A safety scanner is mounted on a robot's removable cover, and must find the same aim each time the cover goes back on. We need the block inside the cover that does this. It lands on the flat face of an upright post, 30 mm wide, from which two 7.96 mm pins stand out 15 mm, one 80 mm above the other. From the lower pin, the scanner's two M6 screws arrive 14 and 64 mm up. They come through 16 mm spacers that meet the block 28 mm out from the post's face, in line with the pins, at 35° to them in plan, swung to the left as one looks out from the post. Scanner and fittings weigh about 2 kg, some 70 mm beyond the spacers. Latches on the cover press the block home. 100 a year.

The block needs one face square to the pins and one at 35°. That is a slice of 100 x 25 mm 6061 flat bar, about 37 mm at its longest, sawn with one mitre. The post's seat and the pin holes are then milled in one set-up, since they decide the aim.

The lower hole is 8.0 mm and locates the block with 0.04 mm of play. The upper one is 8.1 mm, so a small error in the pins' spacing can't jam it. Over 80 mm the two plays let the block turn by about 0.09 / 80, or 0.06°, to either side, so the aim can differ by up to 0.13° from one fitting to the next. The flat seat sets the other two angles.

The mitre is 30.5 mm wide, enough for the 16 mm spacers. The M6 threads are 12.5 mm deep, and with the drill's run-out they still end inside the bar. The load is light: 2 × 9.81 × 0.07 = 1.4 N m, or 27 N on screws 50 mm apart.

The part in OpenSCAD (millimetres):

```openscad
/*
Scanner dock. The scanner comes off with its cover. The latches draw this block on to the post's face and pins, so that the scanner keeps its aim.
The origin is on the post's face at the block's underside, 10 mm below the lower pin; x runs out along the pins, and z up.
*/

$fn = 96;

PITCH = 1;  // M6
TAP_DRILL = 5;
FLOOR_Z = 120;
FLOOR_T = 6;
FLOOR_TOP = FLOOR_Z + FLOOR_T;
NOSE = 297;
COVER_R = 286;
COVER_X = NOSE - COVER_R;  // the axis of its round
PILLAR = [40, 30];
CASTORS = [for (x = [-194, 194], y = [-158, 158]) [x, y]];
SCANNER_ANGLE = 35;
SCANNER_Z = 150;
BRACKET_Z = 66;
BACK_PLATE_SCREWS = [14, 64];
SLEEVE_L = 4;
DOCK_W = 25;
DOCK_H = 100;
DOCK_Z = 80;
DOCK_PINS = [10, 90];
DOCK_PIN = 8;
SCANNER_POSTS = [CASTORS[0], CASTORS[3]];
DOCK_L = COVER_X + (COVER_R - SLEEVE_L) * cos(SCANNER_ANGLE)
    - SCANNER_POSTS[1][0] - PILLAR[0] / 2;
DOCK_SCREWS = [for (z = BACK_PLATE_SCREWS) SCANNER_Z - FLOOR_TOP + BRACKET_Z - DOCK_Z + z];
DOCK_HOLES = [DOCK_PIN, DOCK_PIN + 0.1];
eps = 0.01;

module drilled(d, depth) {
    translate([0, 0, -depth])
        cylinder(d = d, h = depth + eps);
}

// Blind threads, with the tap drill's run-out under them.
module tapped(m, depth) {
    drilled(m, depth);
    drilled(TAP_DRILL, depth + 2 * PITCH);
}

module block() {
    slant = DOCK_W / 2 * tan(SCANNER_ANGLE);
    linear_extrude(DOCK_H)
        polygon([
            [0, -DOCK_W / 2],
            [DOCK_L + slant, -DOCK_W / 2],
            [DOCK_L - slant, DOCK_W / 2],
            [0, DOCK_W / 2]
        ]);
}

difference() {
    block();
    for (z = DOCK_SCREWS)
        translate([DOCK_L, 0, z])
            rotate([0, 90, SCANNER_ANGLE])
                tapped(6, 12.5);
    for (i = [0, 1])
        translate([-eps, 0, DOCK_PINS[i]])
            rotate([0, 90, 0])
                cylinder(d = DOCK_HOLES[i], h = 2 * DOCK_L);
}
```
